- Three posts hold the two clear plates of a tube rack apart. Six glass tubes stand between and through the plates.
- Datum: the upper face of the lower plate. The upper plate's underside must lie 67 mm above it, which leaves the tubes 1.5 mm of end play.
- Each post stands 39 mm from the rack's axis. The plates are 90 mm across. The nearest tube holes leave 7 mm from the post's axis.
- Plates: 6 mm acrylic with 3.4 mm holes. M3 screws come from outside, and enter 4.5 mm at the top and 3.3 mm at the bottom.
- Load: a rack of 0.7 kg in service, 80 N in all if it jams, and the screws' clamping.
- Immersed in water, dilute acid or buffers at up to 45 °C.
- 2700 a year.

The posts set the gap between the plates, so their length matters most: 67 mm, faced at both ends. Acid rules out plated steel, and I take 316 bright bar. At 6 mm diameter the outside needs no turning, and each piece is only faced, chamfered, drilled and tapped.

Six millimetres leaves 1.5 mm of wall round an M3 thread. It also leaves 3 mm to the plate's edge and 4 mm to the nearest tube hole. Inside its chamfer the end is a ring 5.4 mm across round the 3.4 mm hole, and bears on only 14 mm² of acrylic. The usual 1 N m on a stainless M3 screw would clamp with about 1700 N, or 120 MPa, and crush the plate. The screws must therefore be tightened to only 0.2 N m, which gives about 330 N, or 24 MPa.

Both ends have the same thread, 7 mm deep with the drill running on to 8.5 mm. Neither screw can bottom before it clamps, and the post fits either way up. A jam of 80 N puts about 27 N on each post, little for an M3 thread. The edges have a 0.3 mm chamfer, so they do not cut the acrylic.

The part in FreeCAD (millimetres):

```python
"""Tie post."""

import FreeCAD as App
import Part
from FreeCAD import Vector

TUBE_L = 77.5
TUBE_PLAY = 1.5
TUBE_PLATE_T = 6
POST_D, POST_L, POST_THREAD, POST_CHAMFER = 6, TUBE_L + TUBE_PLAY - 2 * TUBE_PLATE_T, 7, 0.3
PITCH = {3: 0.5, 4: 0.7, 5: 0.8, 6: 1, 8: 1.25, 10: 1}  # M10 has the fine pitch
RIGHT = Vector(1, 0, 0)


def blind_thread(d, depth):
    """A tapped hole down from z = 0, drilled three pitches deeper."""
    core, floor = (d - PITCH[d]) / 2, depth + 3 * PITCH[d]
    tip = 0.6 * core
    hole = Part.makeCylinder(d / 2, depth, Vector(0, 0, -depth))
    drill = Part.makeCylinder(core, floor - depth, Vector(0, 0, -floor))
    point = Part.makeCone(0, core, tip, Vector(0, 0, -floor - tip))
    return hole.multiFuse([drill, point]).removeSplitter()


thread = blind_thread(3, POST_THREAD)
post = Part.makeCylinder(POST_D / 2, POST_L)
post = post.makeChamfer(POST_CHAMFER, [e for e in post.Edges if isinstance(e.Curve, Part.Circle)])
post = post.cut(thread.rotated(Vector(0, 0, 0), RIGHT, 180))
post = post.cut(thread.translated(Vector(0, 0, POST_L)))

result = post
Part.show(result)
```
